- Job: stiffen a drone's hub beside the root of one arm and pass the arm's bending into the hub's two plates.
- The plates' inner faces are 108 mm apart, with the arm's axis midway.
- Datum: outer arm clamp, measured inward along the arm. The second clamp is at 295.
- Clamp ends reach 59.5 mm from the arm's axis, and from 37 mm out they are 102.5 mm high. They slide in from the arm's side and need 0.5 mm of play.
- M6 clamp bolts pass 52 mm from the axis at 0 and 295. An M8 bolt passes 49.9 mm from it at 45.
- Six thin leads cross at 352, at mid-height.
- At 401 the back meets that of a second spar, turned by 24.4°. The joining pieces need three 4.8 mm rivets at 379, at mid-height and 32 above and below, and four along each plate at 321, 341, 361 and 381.
- Hard landing: the clamps push with a couple of 10.2 kN.
- 80 a year, used outdoors.

The piece is a shear web between two plates, so I fold a channel from 2.5 mm 5052 sheet. It is 108 mm over its flanges and fills the gap. The web carries 10,200 / (108 x 2.5) = 38 MPa of shear.

Its back stands 62.5 mm from the arm's axis, which leaves the clamps their 0.5 mm. The flanges point toward the arm, so the clamp bolts pass through them 10.5 mm from the back, clear of the bend.

The flanges are 24 mm deep. Their rivet row lies 14.5 mm from the back, with 9.5 mm to the edge, about two rivet diameters. Five rivets at 45 mm pitch join each flange to its plate between the clamps.

The leads pass through a 20 mm hole with a grommet, at mid-height where bending stress is lowest. The inside bend radius equals the thickness, which this alloy folds without cracking. Black anodising protects it.

The part in build123d (millimetres):

```python
"""Spar. x runs outward along the arm from its rotor axis: the outer clamp, the brief's datum, is at x = -1480, and inward is -x.
y = 0 is mid-height, and z runs from the back of the web toward the arm."""

from build123d import *

POD_X, POD_Y = 585, 1825  # rotor axis of a long arm
TOE = 12.2  # long arms spread from the hub's axis
ARM_Z = 865  # long arms above the floor
CLEAR = {3: 3.4, 4: 4.5, 5: 5.5, 6: 6.6, 8: 9}  # clearance holes
HUB_H, CLAMP_PLAY, CLAMP_END_PLAY = 54, 0.25, 0.5  # mid-plane to each hub plate; clamp to plate and flange; clamp to the spar's web
HUB_CLAMP = dict(width=119, height=HUB_H - CLAMP_PLAY, thick=12, bolt=6, bolt_y=52, window=14, window_at=(34, 39))
HUB_CLAMPS_X = (-1480, -1775)  # along a long arm
CARGO_POST = (214, 345)
SPAR_T, SPAR_FLANGE, SPAR_ENDS = 2.5, 24, (-1872, -1468)
SPAR_Y = HUB_CLAMP["width"] / 2 + CLAMP_END_PLAY + SPAR_T  # arm's axis to the back of the web
SPAR_RIVET_IN, SPAR_RIVETS, SPAR_HOLE_X = 14.5, (-1745, -1700, -1655, -1610, -1565), -1832
TIE_RIVETS = (-1861, -1841, -1821, -1801)
SPLICE_RIVET_X = -1859
SPLICE_RIVETS_Z = (-32, 0, 32)
SPAR_GROMMET = (20, 15, 24, 2)
LARGE_RIVET = (4.8, 10.1, 7)
RIVET_PLAY = 0.1
SPAR_RIVET_HOLE = LARGE_RIVET[0] + RIVET_PLAY
LOW = (Align.CENTER, Align.CENTER, Align.MIN)
QUARTERS = [(-1, -1), (1, -1), (1, 1), (-1, 1)]
HUB = Pos(0, 0, ARM_Z)
ARMS = [Pos(sx * POD_X, sy * POD_Y, ARM_Z) * Rot(0, 0, sy * (90 - sx * TOE)) for sx, sy in QUARTERS]
OVER = Rot(180, 0, 0)
TURNS = [Location(), OVER]
HANDS = [sx * sy for sx, sy in QUARTERS]
ROOTS = [arm * TURNS[hand < 0] for arm, hand in zip(ARMS, HANDS)]  # a long arm's frame with +y toward its spar
SPARS = [root * Location(Plane((0, SPAR_Y, 0), x_dir=(1, 0, 0), z_dir=(0, -1, 0))) for root in ROOTS]
CARGO_POST_PLACE = SPARS[2].inverse() * HUB * Pos(*CARGO_POST)  # within a spar


def channel(ends, width, flange, thick, radius, web_holes, flange_holes, lap=0, notch=0):
    """Along x, the back of its web on z = 0; the web is lap longer at each end, and the flanges are cut away over a notch in the middle.
    Web holes are (x, y, diameter), flange holes (x, z, diameter)."""
    with BuildPart() as part:
        with BuildSketch(Plane.YZ.offset(ends[0])) as section:
            Rectangle(width, flange, align=(Align.CENTER, Align.MIN))
            fillet(section.vertices().group_by(Axis.Y)[0], radius + thick)
            with Locations((0, thick)):
                RectangleRounded(width - 2 * thick, 2 * flange, radius, align=(Align.CENTER, Align.MIN), mode=Mode.SUBTRACT)
        extrude(amount=ends[1] - ends[0])
        with Locations((sum(ends) / 2, 0, 0)):
            if notch:
                Box(notch, width, flange, align=LOW, mode=Mode.SUBTRACT)
            Box(ends[1] - ends[0] + 2 * lap, width - 2 * (radius + thick), thick, align=LOW)
        for x, y, d in web_holes:
            with Locations((x, y, 0)):
                Cylinder(d / 2, thick, align=LOW, mode=Mode.SUBTRACT)
        for x, z, d in flange_holes:
            with Locations(Pos(x, 0, z) * Rot(90, 0, 0)):
                Cylinder(d / 2, width, mode=Mode.SUBTRACT)
    return part.part


SPAR = dict(ends=SPAR_ENDS, width=2 * HUB_H, flange=SPAR_FLANGE, thick=SPAR_T, radius=SPAR_T,
            web_holes=[(SPLICE_RIVET_X, z, SPAR_RIVET_HOLE) for z in SPLICE_RIVETS_Z] + [(SPAR_HOLE_X, 0, SPAR_GROMMET[0])],
            flange_holes=[(x, SPAR_RIVET_IN, SPAR_RIVET_HOLE) for x in TIE_RIVETS + SPAR_RIVETS] + [(x, SPAR_Y - HUB_CLAMP["bolt_y"], CLEAR[6]) for x in HUB_CLAMPS_X]
            + [(CARGO_POST_PLACE.position.X, CARGO_POST_PLACE.position.Z, CLEAR[8])])

result = channel(**SPAR)
```
